Where a coated steel rope, 6 mm across, turns back on itself in a strength machine, its two strands must run 100 mm apart, centre to centre. The pulley that does this turns on a sealed bearing with a 10 mm bore, 30 mm outside diameter and 9 mm wide outer ring, centred on the rope's plane; the inner ring is 24 mm wide and is clamped between flat faces that the pulley must not touch. Each strand pulls with up to 873 N, and in one place a second such pulley turns with its centre 134 mm away. The yearly need is 600, for oil-free running indoors.

The strands fix the rope's path at a 50 mm radius. With a groove 10 mm deep, the rim comes to 114 mm and stands 4 mm above the rope. Two neighbours 134 mm apart still clear each other by 20 mm.

At this volume I turn it from 6061-T6 bar, which saves a mould. The groove has a 4 mm root radius for the 3 mm rope radius and opens to 12 mm, so the rope can enter a little askew. The width of 20 mm leaves 2 mm to each clamping face.

The hub is bored from one side, 14.5 mm deep, with 0.015 mm of interference. That puts the bearing exactly in the middle, against a 5.5 mm shoulder with a 24 mm opening. The load of 2 × 873 = 1,750 N then passes through the bearing's centre. The pulley is anodised with the seat masked.

The model, in OpenSCAD:

```openscad
// Large pulley.

$fn = 192;

BEARING_FIT = 0.015;
LARGE_D = 114;
PULLEY_W = 20;
GROOVE_DEPTH = 10;
GROOVE_R = 4;
GROOVE_W = 12;
HUB_D = 30;
HUB_W = 9;
HUB_LIP_D = 24;
CHAMFER = 1;

diameter = LARGE_D;

root = diameter / 2 - GROOVE_DEPTH + GROOVE_R;

// The groove's straight flanks run tangent into its round bottom
x = diameter / 2 - root;
y = GROOVE_W / 2;
turn = atan2(y, x) + acos(GROOVE_R / norm([x, y]));

arc_steps = 48;
eps = 0.01;

module profile() {
    polygon([
        [0, -PULLEY_W / 2],
        [diameter / 2 - CHAMFER, -PULLEY_W / 2],
        [diameter / 2, -PULLEY_W / 2 + CHAMFER],
        [diameter / 2, -GROOVE_W / 2],
        for (i = [0 : arc_steps])
            let (a = -turn - i * (360 - 2 * turn) / arc_steps)
            [root + GROOVE_R * cos(a), GROOVE_R * sin(a)],
        [diameter / 2, GROOVE_W / 2],
        [diameter / 2, PULLEY_W / 2 - CHAMFER],
        [diameter / 2 - CHAMFER, PULLEY_W / 2],
        [0, PULLEY_W / 2]
    ]);
}

module hub_bore() {
    bore_depth = (PULLEY_W + HUB_W) / 2;

    cylinder(d = HUB_LIP_D, h = PULLEY_W + 2 * eps, center = true);
    translate([0, 0, PULLEY_W / 2 - bore_depth])
        cylinder(d = HUB_D - BEARING_FIT, h = bore_depth + eps);
}

difference() {
    rotate_extrude() profile();
    hub_bore();
}
```
